This hub links extra poles, on the left of a switch, to its contacts, and carries the spring crank on the way. Datum: outer face of the case's left wall; distances run to the right.

- Left wall: bore 26.3 mm, 2.3 mm thick. The hub must not come out through it.
- Crank turns freely on it from 9.7 to 32.3; gear push 2 kN if forced.
- A coupling, from 32.5 to 38.8, turns with it and runs in the right wall.
- Extra poles enter from the left with an 8-tooth spline up to 7 mm long: 20.6 mm over the tips, 16 mm root, teeth 3.6 mm wide, one at 14° above the rear in OFF.
- Swing 44°, closing with the top forwards; 4.4 Nm, or 21 if forced.
- In Test a pad stands 5.9 to 10.6 mm from the datum, 5.5 to 10 mm above the axis, from 12.4 mm in front of it. The hub must then be barred from closing, and free otherwise.

A splined socket, a bearing shaft and a keyed end in one line suit metal injection moulding, parted at the flange, with cores from both ends.

The left journal is 26 mm across. Behind it a 29 mm flange, 3 mm thick, keeps the hub inside the wall. The socket is 7.7 mm deep with 0.3 mm of play. The crank's shaft starts at 10.6 mm and tapers by 0.5° a side. It is cored through, which leaves a wall of a little over 2 mm.

The right-hand end is 7 × 6 mm, so the coupling cannot be fitted a quarter turn out. At 4.4 Nm it sees about 85 MPa in shear, and at a forced 21 Nm about 405. Die-cast zinc shears at 210 to 260, so an end of zinc would break, and an extra pole with welded contacts could then stay closed while the handle goes to OFF. The hub is therefore of steel 42CrMo4, hardened and tempered to a yield of at least 900 MPa, which is about 520 in shear. It is blackened against rust, and greased where the crank turns on it.

For Test there are ears of 15.3 mm radius, cut flat 12.25 mm in front of the axis. They clear the pad at rest, but when the hub starts to close, an ear's corner swings forwards and meets the pad within about a degree.

The model, in CadQuery:

```python
"""Drive hub, in OFF, of steel 42CrMo4, metal injection moulded and tempered to a yield of at least 900 MPa. x runs to the right, y to the rear and z up from where the handle's axis crosses the hub's; the brief's datum lies at x = -17."""

from math import radians, tan
import cadquery as cq

DRAFT = 0.5
CAST_DRAFT = 1
SPLINE_OFF = 14  # slope of the extra poles' spline
CASE_LEFT = -17
CASE_RIGHT = 18
CASE_WALL = 2.5
HUB_R = 13
FLANGE_R = 14.5
CRANK_BACK = 15.3
HUB_SHAFT_R, HUB_FLATS, HUB_FLOOR, HUB_BORE_END = 5.3, (7, 6), -7.5, 12
PAD_FACE = 12.4
EAR_R = 15.3
EAR = (120, 170)
SPLINE_TIP, SPLINE_ROOT, SPLINE_W, SPLINES, SPLINE_LONG = 10.3, 8, 3.6, 8, 3.8


def side(x):
    return cq.Workplane("YZ", origin=(x, 0, 0))


inner = CASE_LEFT + CASE_WALL + 0.2
shaft_start = CRANK_BACK + 0.2
shaft_end = CASE_RIGHT + SPLINE_LONG

body = side(CASE_LEFT).circle(HUB_R).extrude(inner - CASE_LEFT)

# flange
body = body.union(side(inner).circle(FLANGE_R).extrude(-11.3 - inner))
body = body.union(side(-11.3).circle(HUB_R - 0.5).extrude(HUB_FLOOR + 11.3, taper=CAST_DRAFT))

# ears
ear_height = HUB_FLOOR - 1.2 - inner
pad = PAD_FACE - 0.15
ear = (
    side(inner)
    .polyline([(0, 0)] + [(-pad, -pad * tan(radians(angle))) for angle in EAR])
    .close()
    .extrude(ear_height, taper=CAST_DRAFT)
    .intersect(side(inner).circle(EAR_R).extrude(ear_height, taper=CAST_DRAFT))
)
for turn in (0, 180):
    body = body.union(ear.rotate((0, 0, 0), (1, 0, 0), turn))

# shaft with flats
body = body.union(side(HUB_FLOOR).circle(HUB_SHAFT_R).extrude(shaft_start - HUB_FLOOR, taper=DRAFT))
body = body.union(side(shaft_start).rect(*HUB_FLATS).extrude(shaft_end - shaft_start, taper=DRAFT))

# socket for the extra poles' spline
play = 0.3
spline_depth = HUB_FLOOR - 1.8 - CASE_LEFT
tip = side(CASE_LEFT).circle(SPLINE_TIP + play).extrude(spline_depth, taper=CAST_DRAFT)
spline = side(CASE_LEFT).circle(SPLINE_ROOT + play).extrude(spline_depth, taper=CAST_DRAFT)
teeth = (
    side(CASE_LEFT)
    .rect(3 * SPLINE_TIP, SPLINE_W + play)
    .extrude(spline_depth, taper=CAST_DRAFT)
    .intersect(tip)
)
for n in range(SPLINES // 2):
    spline = spline.union(teeth.rotate((0, 0, 0), (1, 0, 0), SPLINE_OFF + n * 360 / SPLINES))
body = body.cut(spline)

# bore, drafted from both ends
bore_start = HUB_FLOOR - 1.8
body = body.cut(side(bore_start).circle(3.2).extrude(HUB_BORE_END - bore_start, taper=1.5))
body = body.cut(
    cq.Workplane("ZY", origin=(shaft_end, 0, 0)).circle(1.9).extrude(shaft_end - HUB_BORE_END, taper=2)
)

result = body
```
